This piece beds a drone's tailplane on its tail cone and holds the top of the fin's 8 mm post. Datum is the front tailplane screw at the cone's crown: a second M4 screw stands 98 mm aft, the post's axis is 12 mm forward with its top 12 mm below the crown, and a 16 x 7 mm electrical socket sits 52 mm aft; the tailplane's section is symmetrical, 162 mm long and 11 per cent thick, with its leading edge 22 mm forward and its chord line 12 mm up. The crown falls 1.5 mm at 22 mm off centre and has an opening 14.6 x 26.6 mm round screw and post, one of 12.6 mm at the rear screw and one of 18 x 9 mm round the socket, which is 9 mm deep; the saddle is glued to the cone and the post into the saddle; the tail pulls or pushes with 40 N, the post pushes up with 130 N in a landing, and 100 are needed a year.

Two curved surfaces must meet with bosses reaching down between them, which suits sintered nylon. The saddle is 44 mm wide and 158 mm long, a broad bed against rocking. Its underside follows the cone and its top is the tailplane's own section, so the tailplane seats at one height, angle and distance aft; the screws place it sideways. Under the thickest part only about 3 to 4 mm remains, which keeps the tail low.

The front boss passes through the cone. It holds a threaded insert for the screw and, below and ahead of it, a 12 mm deep socket for the post. The landing push bears on the tube's end: 130 N on about 22 mm² for a 1 mm wall is 6 MPa. A round boss takes the rear insert. Both insert holes are 5 mm. Long slots beside the centreline save weight, a close slot holds the electrical socket, and the front end slopes down to the cone.

CAD program (build123d, mm):

```python
"""Tail saddle. The datum, the front screw at the cone's crown, lies at (0, -956, 42); y points forward and z up."""

import functools
import math
from bisect import bisect
from collections import namedtuple
from build123d import *

SIDES = (1, -1)  # right, left
UP, DOWN = (Align.CENTER, Align.CENTER, Align.MIN), (Align.CENTER, Align.CENTER, Align.MAX)
BOND = 0.1
PLAY = 0.15  # added to the width and length of the electrical socket's slot
HULL = [(590, 9, -64, -46, -55, 2, 2), (540, 60, -113, 0, -52, 2.1, 2.7), (440, 94, -143, 39, -45, 2.3, 3.4),
        (310, 108, -152, 61, -38, 2.5, 4), (175, 110, -152, 71, -35, 2.9, 4), (60, 110, -152, 77, -35, 3.4, 4),
        (-100, 109, -152, 66, -32, 3.6, 4), (-220, 105, -147, 54, -30, 3.7, 3.8), (-370, 90, -125, 47, -25, 3.8, 3.4),
        (-545, 69, -90, 44, -15, 3.6, 3.2), (-715, 52, -57, 42, -6, 3.6, 3.2), (-870, 44, -42, 42, 0, 3.7, 3.7),
        (-1082, 41, -42, 42, 0, 4, 4), (-1400, 40, -42, 42, 0, 4, 4)]  # the last row lies behind the cone's end
HULL_DRAFT = 0.026  # slope from the centre seam
NOSE_Y = HULL[0][0]
Panel = namedtuple("Panel", "rows thick camber skin hinge servo_x bond")
TAIL = Panel(((-510, -946, 94), (-93, -934, 162), (93, -934, 162), (510, -946, 94)), 0.11, 0, 0.84, ((94.5, -1052), (531, -1004)), 160, 0.16)
TAIL_FRAME = Pos(0, 0, 54)
FIN_FRAME = Pos(0, 0, -42.1) * Rot(0, -90, 0)
TRAILING_EDGE = 2
Plug = namedtuple("Plug", "long wide deep nose")
TAIL_PLUG = Plug(16, 7, 9, 4)
TUBE_D = 8
FIN_POST_Y = -944
FIN_POST = (-214, 72)
TAIL_SCREWS_Y, TAIL_PLUG_Y, SADDLE_PLAN = (-956, -1054), -1008, (44, -920, -1078)


def solve(f, low, high):
    """The root of f between low and high."""
    rising = f(high) > f(low)
    for _ in range(44):
        middle = (low + high) / 2
        low, high = (low, middle) if (f(middle) > 0) == rising else (middle, high)
    return middle


def faired(rows, stations, at):
    """The row at a station, on curves through the given rows that never overshoot them."""
    def rate(i):
        return [(b - a) / (stations[i + 1] - stations[i]) for a, b in zip(rows[i], rows[i + 1])]

    def slope(i):
        if i in (0, len(rows) - 1):
            return rate(max(i - 1, 0))
        return [2 * p * q / (p + q) if p * q > 0 else 0 for p, q in zip(rate(i - 1), rate(i))]

    k = min(max(bisect(stations, at) - 1, 0), len(rows) - 2)
    h = stations[k + 1] - stations[k]
    t = (at - stations[k]) / h
    return [(1 + 2 * t) * (1 - t) ** 2 * a + t * (1 - t) ** 2 * h * p + t * t * (3 - 2 * t) * b + t * t * (t - 1) * h * q
            for a, b, p, q in zip(rows[k], rows[k + 1], slope(k), slope(k + 1))]


def steps(first, last, count):
    return [first + (last - first) * k / (count - 1) for k in range(count)]


def spline(points):
    return Edge.make_spline([Vector(p) for p in points], parameters=list(range(len(points))))


def closed(*curves):
    """An outline of splines, each joined to the next by a straight line where they don't meet."""
    edges = []
    for points, after in zip(curves, curves[1:] + curves[:1]):
        edges.append(spline(points) if len(points) > 2 else Edge.make_line(*points))
        if (Vector(points[-1]) - Vector(after[0])).length > 1e-6:
            edges.append(Edge.make_line(points[-1], after[0]))
    return Wire(edges)


def outline(points, radius=0):
    """A flat face with rounded corners."""
    turning = sum(a[0] * b[1] - a[1] * b[0] for a, b in zip(points, points[1:] + points[:1]))
    face = Face(Wire.make_polygon(points if turning > 0 else points[::-1]))
    return face.fillet_2d(radius, face.vertices()) if radius else face


def window(x0, x1, y0, y1, radius=0):
    return outline([(x0, y0), (x1, y0), (x1, y1), (x0, y1)], radius)


def opening(x, y, wide, high, radius=0):
    return window(x - wide / 2, x + wide / 2, y - high / 2, y + high / 2, radius)


def upward(wire):
    face = Face(wire)
    return face if face.normal_at().Z > 0 else -face


def tangent_frame(surface, u, v, along=(1, 0, 0)):
    """The plane that touches surface(u, v), with z along the cross product of its two directions."""
    normal = (surface(u + 0.01, v) - surface(u - 0.01, v)).cross(surface(u, v + 0.01) - surface(u, v - 0.01)).normalized()
    return Plane(surface(u, v), x_dir=Vector(along) - normal * normal.dot(Vector(along)), z_dir=normal).location


def plan(panel, x):
    """Leading edge and chord at x."""
    k = min(max(bisect([r[0] for r in panel.rows], x) - 1, 0), len(panel.rows) - 2)
    a, b = panel.rows[k:k + 2]
    return [p + (q - p) * (x - a[0]) / (b[0] - a[0]) for p, q in zip(a[1:], b[1:])]


def foil(s, lead, chord, thick, camber, inset=0):
    """(y, z) on a NACA four-digit section; s runs from -1 under the trailing edge round the nose to 1 above it."""
    if inset:
        (y0, z0), (y, z), (y1, z1) = (foil(s + d, lead, chord, thick, camber) for d in (-1e-4, 0, 1e-4))
        k = inset / math.hypot(y1 - y0, z1 - z0)
        return y - (z1 - z0) * k, z + (y1 - y0) * k
    f = s * s
    half = 5 * thick * (0.2969 * abs(s) - 0.126 * f - 0.3516 * f ** 2 + 0.2843 * f ** 3 - 0.1036 * f ** 4)
    mean = camber * (f * (0.8 - f) / 0.16 if f < 0.4 else (1 - f) * (f + 0.2) / 0.36)
    return lead - chord * f, chord * mean + math.copysign(chord * half + TRAILING_EDGE / 2 * f, s)


def foil_at(panel, x):
    return (*plan(panel, x), panel.thick, panel.camber)


def foil_points(shape, inset=0, aft=None):
    """Points round a section, cut off at the station aft."""
    aft = shape[0] - shape[1] + inset if aft is None else aft
    under, over = (solve(lambda s: foil(s, *shape, inset)[0] - aft, 0, end) for end in (-1.01, 1.01))
    return [foil(k / 16 * (over if k > 0 else -under), *shape, inset) for k in range(-16, 17)]


@functools.cache
def hull_row(y):
    return faired([r[1:] for r in HULL], [math.sqrt(NOSE_Y + 1 - r[0]) for r in HULL], math.sqrt(NOSE_Y + 1 - y))


def hull_point(y, angle, inset=0):
    """A point of the section at y; the angle runs from -90 at the keel over the right side to 90 at the crown."""
    if inset:
        n = Plane(tangent_frame(hull_point, y, angle, (0, 1, 0))).z_dir
        return hull_point(y, angle) - Vector(n.X, 0, n.Z) * (inset / (n.X ** 2 + n.Z ** 2))
    half, keel, crown, mid, above, below = hull_row(y)
    c, s = math.cos(math.radians(angle)), math.sin(math.radians(angle))
    power, high = (above, crown - mid) if s > 0 else (below, mid - keel)
    r = (abs(c) ** power + abs(s) ** power) ** (-1 / power)
    return Vector(half * r * c, y, mid + (high - HULL_DRAFT * half * r * c) * r * s)


def hull_angle(x, y, face, inset=0):
    return solve(lambda a: hull_point(y, a, inset).X - abs(x), 0, face * 90)


def hull_height(x, y, face, inset=0):
    return hull_point(y, hull_angle(x, y, face, inset), inset).Z


def slot(x, y, wide, high):
    return opening(x, y, wide + PLAY, high + PLAY)


wide, front, rear = SADDLE_PLAN
crown = [(x, hull_height(x, front, 1, -BOND)) for x in steps(0, wide / 2 + 2, 6)]
with BuildPart() as saddle:
    with BuildSketch(Plane.XY.offset(38)) as shape:
        add(window(-wide / 2, wide / 2, rear, front))
        fillet(shape.vertices().group_by(Axis.Y)[-1], 20)
        add([opening(side * 14, -1012, 10, 116, 4) for side in SIDES], mode=Mode.SUBTRACT)
        add([opening(0, -980, 12, 26, 4), opening(0, -1033, 12, 22, 4), slot(0, TAIL_PLUG_Y, TAIL_PLUG.wide, TAIL_PLUG.long)], mode=Mode.SUBTRACT)
    extrude(amount=15)
    split(bisect_by=Plane((0, front, 43), z_dir=(0, 0.55, 1)), keep=Keep.BOTTOM)
    extrude(Plane.XZ * upward(closed([(-x, z) for x, z in crown[::-1]], crown, [(wide, 30), (-wide, 30)])), 1100, mode=Mode.SUBTRACT)
    extrude(Pos(0, 0, 18) * window(-7, 7, TAIL_SCREWS_Y[0] - 7, FIN_POST_Y + 7, 6.7), 28)
    with Locations((0, TAIL_SCREWS_Y[1], 33)):
        Cylinder(6, 12, align=UP)
    extrude(TAIL_FRAME * (Plane.YZ * upward(closed(foil_points(foil_at(TAIL, 0), -BOND / 2)))), wide, both=True, mode=Mode.SUBTRACT)
    with Locations([(0, y, 30) for y in TAIL_SCREWS_Y]):
        Cylinder(2.5, 30, align=UP, mode=Mode.SUBTRACT)
    with Locations((0, FIN_POST_Y, FIN_FRAME.position.Z + FIN_POST[1])):
        Cylinder(TUBE_D / 2 + BOND, 20, align=DOWN, mode=Mode.SUBTRACT)

result = saddle.part
```
